End stop for a robot's wrist joint. All positions are about the joint's axis; angles run from the middle of the stop.

- It sits on a flat face, on two 8 mm steel dowels that stand out 12 mm, on a radius of 58 mm at ±7°. The face is a corner, with edges square to the directions 44° to one side of the middle and 46° to the other. The first edge is sharp and lies 54 mm from the axis; at the second the flat ends 46 mm from the axis and rounds off, at 8 mm radius, to the side wall at 54 mm.
- Two lugs on the other link swing toward it, one from each side. Beside the stop they reach from radius 51 to 63 mm and end 3 mm from the flat face.
- At the control's limits the lugs' near sides stand at 33.2°. Contact should come 2 to 5° later.
- Energy about 4.6 J (estimate); keep the force below 2 kN, to spare the gearing.
- Room: outside a radius of 49.5 mm, and 45 mm deep from the face.
- Greasy dust; 60 a year; to be renewed without special tools.

Taking 4.6 J at under 2 kN needs several millimetres of give, which a steel stop does not have. NBR of 80 Shore A does, and it stands grease. The shape is flat, so it is cut from slab by water jet (a laser would char rubber this thick) and its two eyes are drilled.

It is an arc on the dowels' radius, 16 wide and 15 thick, so the lugs meet it over 12 mm of its depth. Each arm reaches to 30.7°, which puts contact 2.5° past the limit and leaves 20 mm of free rubber beyond the dowel. I expect about 9 mm of squeeze and 1.7 kN, both to be tested. The arms' ends hang beyond the flat, by up to 10 mm at the sharp edge and 18 mm at the rounded one, so the test must also strike each arm and show that neither folds over its edge.

The eyes are 7.4 mm for 8 mm dowels, so the rubber grips and is pushed on or pulled off by hand. Two dowels keep it from swinging round when one arm is struck. It is symmetrical and fits either way up.

The model, in FreeCAD:

```python
"""Wrist buffer."""

import math
import FreeCAD as App
import Part
from FreeCAD import Vector


def polar(r, angle):
    return Vector(r * math.cos(math.radians(angle)), r * math.sin(math.radians(angle)), 0)


J4_R = 58
J4_WIDTH = 16
J4_T = 15
J4_FREE = 20  # the rubber between pin and striker
J4_PIN = 8
EYE_TIGHT = 0.6  # a buffer's eye grips its pin
J4_PINS = 7


def buffer_outline(r, width, first, last):
    """An arc of rubber between two angles."""
    inner, outer = r - width / 2, r + width / 2
    middle = (first + last) / 2
    return Part.Face(Part.Wire([
        Part.Arc(polar(outer, first), polar(outer, middle), polar(outer, last)).toShape(),
        Part.LineSegment(polar(outer, last), polar(inner, last)).toShape(),
        Part.Arc(polar(inner, last), polar(inner, middle), polar(inner, first)).toShape(),
        Part.LineSegment(polar(inner, first), polar(outer, first)).toShape(),
    ]))


arm = math.degrees((J4_PIN / 2 + J4_FREE) / J4_R)
rubber = buffer_outline(J4_R, J4_WIDTH, -J4_PINS - arm, J4_PINS + arm).extrude(Vector(0, 0, J4_T))
for way in (-J4_PINS, J4_PINS):
    rubber = rubber.cut(Part.makeCylinder((J4_PIN - EYE_TIGHT) / 2, J4_T, polar(J4_R, way)))

result = rubber
Part.show(result)
```
